- Bottom of a clean-air cabinet's case. It ties the case's walls together and fixes the case to a stand.
- Datum: the cabinet's middle, at the stand's top face.
- The stand's long rails support it from 256.9 to 295 mm to front and rear, its end rails from 681.9 to 720 mm to the sides. M6 screws come up from below at x ±651.9, y ±226.9 mm.
- Two wall shells surround it, with inner faces at x ±718.8 and y ±293.8 mm. At two opposite corners a lap of one shell lies inside the other's side wall, as far as y = 274.4 mm.
- Five inverted channels, 140 mm wide and 576 mm long, stand on it at x = 0, ±322 and ±644 mm. They carry the worktop, with up to 500 N on it. Nothing reaches under them once they are in place.
- Tilted 10°, the 186 kg product pushes sideways with 1825 x sin 10° = 317 N.
- 400 a year.

What decides the material is the space under the five channels: powder cannot get there, so bare steel would rust. Galvanised sheet is protected before it is cut.

The floor is a shallow pan of 1.21 mm sheet, laser-cut and folded. The channels' ends stand over the stand's rails, so the worktop's load presses through the sheet and hardly bends it.

All four edges turn up 20 mm and lie against the shells, which gives a flange to weld. The side rims stop at y = 271.1 mm, 3.3 mm before the shells' laps. Running them into the corners would make them collide.

The four fixing points lie under the outer channels, where no spanner reaches once the case is welded. The 8.7 mm holes therefore take clinched M6 nuts, and the screws are driven from below. Sideways load is 317 / 4 = 79 N at each, or 79 / (8.7 x 1.21) = 7.5 MPa on the hole's edge.

The model, in FreeCAD:

```python
"""Floor."""

import math

import FreeCAD as App
import Part
from FreeCAD import Vector

W = 1440
D = 590
T = 1.21  # stock sheet: 18 gauge
BEND_R = 1.5  # inside radius
CORNERS = [(-1, -1), (1, -1), (-1, 1), (1, 1)]  # front left, front right, rear left, rear right
CLINCH_HOLE = {3: 4.2, 4: 5.4, 6: 8.7}
TUBE = 38.1
SPAN_X, SPAN_Y = W - 2 * TUBE, D - 2 * TUBE
GUSSET_HOLE_AT = 30
BOLTS = [(sx * (SPAN_X / 2 - GUSSET_HOLE_AT), sy * (SPAN_Y / 2 - GUSSET_HOLE_AT)) for sx, sy in CORNERS]
IN_X = W / 2 - T
IN_Y = D / 2 - T
LAP = 20


def folded(edge, height, length):
    """Bend and wall with the outside at x = edge, as long to either side of y = 0."""
    bend = BEND_R + T
    x, y = edge - bend, -length / 2
    c = math.sqrt(0.5)
    outer = Part.Arc(
        Vector(x, y, 0),
        Vector(x + bend * c, y, bend - bend * c),
        Vector(edge, y, bend),
    )
    inner = Part.Arc(
        Vector(edge - T, y, bend),
        Vector(x + BEND_R * c, y, bend - BEND_R * c),
        Vector(x, y, T),
    )
    wall = Part.makePolygon([
        Vector(edge, y, bend),
        Vector(edge, y, height),
        Vector(edge - T, y, height),
        Vector(edge - T, y, bend),
    ])
    end = Part.makeLine(Vector(x, y, T), Vector(x, y, 0))
    profile = Part.Wire([outer.toShape()] + wall.Edges + [inner.toShape(), end])
    return Part.Face(profile).extrude(Vector(0, length, 0))


def pan(length, width, height, short=0.5):
    """A plate on z = 0 with its edges bent up. The bends end `short` before the corners."""
    bend = BEND_R + T
    flat_x, flat_y = length - 2 * bend, width - 2 * bend
    plate = Part.makeBox(flat_x, flat_y, T, Vector(-flat_x / 2, -flat_y / 2, 0))
    walls = []
    for size, span, angle in (length, flat_y, 0), (width, flat_x, 90):
        wall = folded(size / 2, height, span - 2 * short)
        for turn in (angle, angle + 180):
            walls.append(wall.rotated(Vector(0, 0, 0), Vector(0, 0, 1), turn))
    return plate.multiFuse(walls).removeSplitter()


def bores(points, d, depth=2 * T):
    """Round holes to subtract, as deep to either side of z = 0."""
    return [Part.makeCylinder(d / 2, 2 * depth, Vector(x, y, -depth)) for x, y in points]


floor = pan(2 * IN_X, 2 * IN_Y, LAP, short=LAP)
floor = floor.cut(bores(BOLTS, CLINCH_HOLE[6]))

result = floor
Part.show(result)
```
